This piece stands across a small tractor's welded frame, between 12 mm side plates whose inner faces are 416 mm apart, and carries one end of an axle beam; each of the two axles needs a pair, so 20 are made a year. Heights are from the ground: at the front axle a fixed 60 mm pivot pin passes on the middle plane at 700 mm, its head held by three M12 screws on a 92 mm circle; at the rear a turning 25 mm shaft with 35 mm ends passes on the same line and two M20 bolts hold the beam, 150 mm either side at 660 mm; a 20 mm stop plate butts against the inner face, its underside at 900 mm at the rear and 935 mm at the front. The pin presses upward with up to 30 kN, the beam lengthwise with up to 23 kN, and both bores must line up. The lengthwise push comes from the tyres on the ground, 700 mm below the pivot pin, so at the front it also presses one plate of the pair up and the other down; their middles are 196 mm apart, which makes 23 kN × 700 / 196 = 82 kN more on each.

One plate can serve both axles if it carries both sets of holes, so I draw a single 25 mm S355 plate, laser-cut, 416 mm wide and from 620 to 945 mm high. At the front the stop plate still overlaps its edge by 10 mm, enough to weld to; at the rear it meets it fully.

The pin loads one plate with up to 30 + 82 = 112 kN and bears with 112,000 / (60 × 25) = 75 MPa. A 260 × 100 mm window above the pin would save 4.8 kg, but leave only a strip 145 mm high below it. Taking that strip as a beam simply held at the sides, 112 kN × 416 / 4 = 11.6 kN m gives about 225 MPa at the pin, where an M12 hole weakens the strip too. Lengthwise the thinner side plates hardly clamp the strip: 23 kN × 416 / 4 = 2.4 kN m on 7,600 mm³ is about 315 MPa.

Both act at once, and their sum of 540 MPa is far over the 345 MPa at which S355 of this thickness yields. So the plate has no window: over the full height of 325 mm the same sums give about 40 and 90 MPa, together 130 MPa.

Welding pulls the frame, so the 60 mm seats are line-bored through both plates afterwards. At the rear the same bore clears the turning shaft by 17 mm.

CAD program (build123d, mm):

```python
"""Hanger. It lies flat: y is the height above the ground, and z runs from the face beside the beam outward, away from the beam."""

import math
from build123d import *

UP = (0, 0, 1)
CUT = Mode.SUBTRACT


def sin(degrees):
    return math.sin(math.radians(degrees))


def cos(degrees):
    return math.cos(math.radians(degrees))


def polar(radius, degrees, centre=(0, 0)):
    return centre[0] + radius * cos(degrees), centre[1] + radius * sin(degrees)


def circle_of(diameter, count, start=0):
    return [polar(diameter / 2, start + 360 * k / count) for k in range(count)]


def mirrored(points):
    """An outline from its right half."""
    return [*points, *((-p[0], *p[1:]) for p in points[::-1] if p[0])]


TYRE_D = 1300
AXLE_Z = TYRE_D / 2
SWING_Z = 700
CLEAR = {3: 3.4, 6: 6.6, 8: 9, 10: 11, 12: 13.5, 16: 17.5, 20: 22}
SWING_PIN = 60
POSTS = ((-150, 10), (150, 10))
FRAME_X = 220
FRAME_T = 12
FRAME_IN = FRAME_X - FRAME_T
END_T = 25
SWING_BOLTS = circle_of(92, 3, 90)


def outline(points):
    """A sketch through corners (x, y), or (x, y, radius) where they are rounded."""
    with BuildSketch() as sketch:
        Polygon(*(p[:2] for p in points), align=None)
        for radius in sorted({p[2] for p in points if p[2:]}):
            fillet([v for v in sketch.vertices() if any(p[2:] == (radius,) and math.dist((v.X, v.Y), p[:2]) < 1e-4 for p in points)], radius)
    return sketch.sketch


def plate(points, thickness, z=0, mode=Mode.ADD):
    extrude(Pos(0, 0, z) * outline(points), thickness, dir=UP, mode=mode)


def holes(diameter, points):
    """Through holes along z."""
    with Locations(*points):
        Cylinder(diameter / 2, 4000, mode=CUT)


with BuildPart() as hanger:
    plate(mirrored([(FRAME_IN, 620), (FRAME_IN, 945)]), END_T)
    holes(SWING_PIN, [(0, SWING_Z)])
    chamfer(hanger.edges().filter_by(GeomType.CIRCLE).sort_by(Axis.Z)[-1], 1)
    holes(12, [(x, SWING_Z + z) for x, z in SWING_BOLTS])
    holes(CLEAR[20], [(x, AXLE_Z + z) for x, z in POSTS])

result = hanger.part
```
